We need a cover for a controller that gives off up to 60 W; 600 a year. An instrument stands on it: about 85 N on four 10 mm pads at x -47/77, y ±190, up to 40 N on one. Millimetres, x forward, z up, origin mid-underside.

It continues the outline of a front bezel, 440 x 178 with 10 mm corners, that starts at x 125; leave a 1 mm seam. The bezel's rim reaches back to x 117, 1.46 inside the outline at top and sides. The chassis inside has its rear panel at x -146, 436 wide with its top at z 176 and a notch in each side edge, from z 29 to 55 and in to y ±214.8, where screw seats on the cover can pass; and M4 nuts in its sides at y ±215.3, x -104.5/79.5, z 42. Feet, 24 across, are already fitted at y ±170 when the cover goes on from the rear. No screw head may stand outside the outline. Acid may drip on the top, so keep that closed.

The cover is a single wrap of 1.21 mm steel, 273 mm long, with no joint on top where acid could enter. Each side turns 30 mm in below. That stiffens the edge and still leaves 8 mm to the feet, so the cover slides on from behind.

The pads stand 30 mm from the side walls, which take their load almost directly.

The chassis sides are 4.7 mm inside the outline. Each screw therefore sits in a pressed dimple, 3.5 mm deep with a 15 mm floor. Its back lands on the chassis, and the pan head disappears below the face. The seats stay free of powder, so that the screws earth the cover.

Heat leaves through 18 x 6 holes of 6 mm high on each side, 61 cm² in all. Holes and dimples are made on a turret punch while the sheet is flat. The 10 mm corners are then bent in several light strokes, and the cover is powder-coated.

The model, in CadQuery:

```python
"""Controller cover. Wraps round the chassis, and slides on from the rear."""

import math

import cadquery as cq

BOTH = (-1, 1)
STEEL = 1.21
CLEAR = {2.5: 2.9, 3: 3.4, 4: 4.5}
CASE_W = 440
CASE_D = 298
CASE_H = 178
CASE_R = 10
BEZEL_D = 24
SEAM = 1
CASE_FRONT, CASE_REAR = CASE_D / 2, -CASE_D / 2
COVER_FRONT = CASE_FRONT - BEZEL_D - SEAM
COVER_MID = (CASE_REAR + COVER_FRONT) / 2
COVER_RETURN = 30
VENT_D, VENT_PITCH, VENT_GRID, VENT_Z = 6, 9.75, (18, 6), 135.5
DIMPLE_R = 0.6  # the turret's emboss rounds a screw's dimple by half the sheet only
DIMPLE_D, DIMPLE_H, DIMPLE_Z = 15, 3.5, 42
DIMPLE_X = [COVER_MID + s * 92 for s in BOTH]


def dimple(depth):
    """A screw's dimple, blended at rim and floor, so far under the cover's face."""
    floor, rim = (DIMPLE_D / 2, -depth - DIMPLE_H), (DIMPLE_D / 2 + DIMPLE_H, -depth)
    flat = DIMPLE_R * math.tan(math.radians(22.5))  # from corner to end of blend
    slope = flat * math.sqrt(0.5)
    return (
        cq.Workplane("XZ")
        .moveTo(0, floor[1])
        .lineTo(floor[0] - flat, floor[1])
        .tangentArcPoint((floor[0] + slope, floor[1] + slope), relative=False)
        .lineTo(rim[0] - slope, rim[1] - slope)
        .tangentArcPoint((rim[0] + flat, rim[1]), relative=False)
        .lineTo(rim[0] + DIMPLE_R, -depth)
        .lineTo(rim[0] + DIMPLE_R, STEEL / 2 - depth)
        .lineTo(0, STEEL / 2 - depth)
        .close()
        .revolve(360, (0, 0), (0, 1))
    )


def on_side(tool, x, s):
    """Turns tool to look out of the left (-1) or right (1) side, at x."""
    return tool.rotate((0, 0, 0), (1, 0, 0), -90 * s).translate((x, s * CASE_W / 2, DIMPLE_Z))


cover = (
    cq.Workplane("YZ", origin=(CASE_REAR, 0, CASE_H / 2))
    .rect(CASE_W, CASE_H)
    .extrude(COVER_FRONT - CASE_REAR)
    .edges("|X")
    .fillet(CASE_R)
    .faces("<X or >X")
    .shell(-STEEL)
)
opening = (
    cq.Workplane("YZ", origin=(CASE_REAR, 0, 0))
    .rect(CASE_W - 2 * COVER_RETURN, 2 * CASE_R)
    .extrude(COVER_FRONT - CASE_REAR)
)
vents = (
    cq.Workplane("XZ", origin=(COVER_MID, 0, VENT_Z))
    .rarray(VENT_PITCH, VENT_PITCH, *VENT_GRID)
    .circle(VENT_D / 2)
    .extrude(CASE_W, both=True)
)
cover = cover.cut(opening).cut(vents)

for s in BOTH:
    for x in DIMPLE_X:
        cover = cover.union(on_side(dimple(STEEL), x, s))
        cover = cover.cut(on_side(dimple(0), x, s))

screw_holes = (
    cq.Workplane("XZ")
    .pushPoints([(x, DIMPLE_Z) for x in DIMPLE_X])
    .circle(CLEAR[4] / 2)
    .extrude(CASE_W, both=True)
)

result = cover.cut(screw_holes)
```
